Design the small arm that joins a bridge to the bar under each of its ends. The bridge is an upright 3 mm steel sheet across the front of a feeder table. Take the bar's flat top as height zero and the bridge's front face as the fore-and-aft datum. The bar is aluminium, 16 mm wide and 40 mm deep, and it ends 18.5 mm behind that face, so the arm has to reach across the gap. At the arm, the bridge's lower edge is 11 mm up, and its sheet is flat from there to 43 mm. The operator's side is the rear, and the bridge must come off from that side without loose parts to hold in front. The bridge weighs at most 1.2 kg, so each arm carries about 6 N. It is used indoors and wiped with alcohol. One part should serve both ends; with two per cart that makes 300 a year.

An angle does this job: one leg lies on the bar and the other stands against the bridge's front face. I laser-cut it from 5 mm S355 in a cold-forming grade, bend it once at 5 mm inside radius and zinc-plate it.

Strength does not set the thickness. At the bar's end, 6 N on a 17 mm lever gives 102 N mm, or about 1.5 MPa in a 16 x 5 mm section. The threads set it: 5 mm holds seven turns of M4, so the bridge's screws go in from the operator's side and need no nuts in front.

The upright leg is 42 mm high, with its two threads at 25 and 35 mm, well above the bend. The foot has two 4.5 mm holes, 10 mm apart, for screws into the bar. The bend ends 10 mm up, just under the bridge's lower edge. All holes are on the centre line, so either end takes the same arm.

The model, in CadQuery:

```python
"""Bridge arm. Y runs forward from the middle of the bridge's sheet, whose front face is at Y = 1.5; Z = 0 is the bar's top."""

import cadquery as cq

CLEAR = {3: 3.4, 4: 4.5, 5: 5.5, 6: 6.6, 8: 9}
CHEEK_T = 16
ARM_SCREW_Y = (304, 314)
BRIDGE_T = 3
BRIDGE_Y = 339
BRIDGE_SCREW_Z, ARM_T = (25, 35), 5

front = BRIDGE_T / 2
back = front + ARM_T
end = ARM_SCREW_Y[0] - BRIDGE_Y - 7
top = BRIDGE_SCREW_Z[1] + 7

# Sheet bent at an inside radius of its thickness
arm = (
    cq.Workplane("YZ")
    .polyline([(end, 0), (back, 0), (back, top), (front, top), (front, ARM_T), (end, ARM_T)])
    .close()
    .extrude(CHEEK_T / 2, both=True)
    .edges(cq.selectors.NearestToPointSelector((0, front, ARM_T)))
    .fillet(ARM_T)
    .edges(cq.selectors.NearestToPointSelector((0, back, 0)))
    .fillet(2 * ARM_T)
)

arm_holes = (
    cq.Workplane("XY")
    .pushPoints([(0, y - BRIDGE_Y) for y in ARM_SCREW_Y])
    .circle(CLEAR[4] / 2)
    .extrude(ARM_T)
)
bridge_holes = (
    cq.Workplane("XZ", origin=(0, front, 0))
    .pushPoints([(0, z) for z in BRIDGE_SCREW_Z])
    .circle(4 / 2)  # M4
    .extrude(-ARM_T)
)

result = arm.cut(arm_holes).cut(bridge_holes)
```
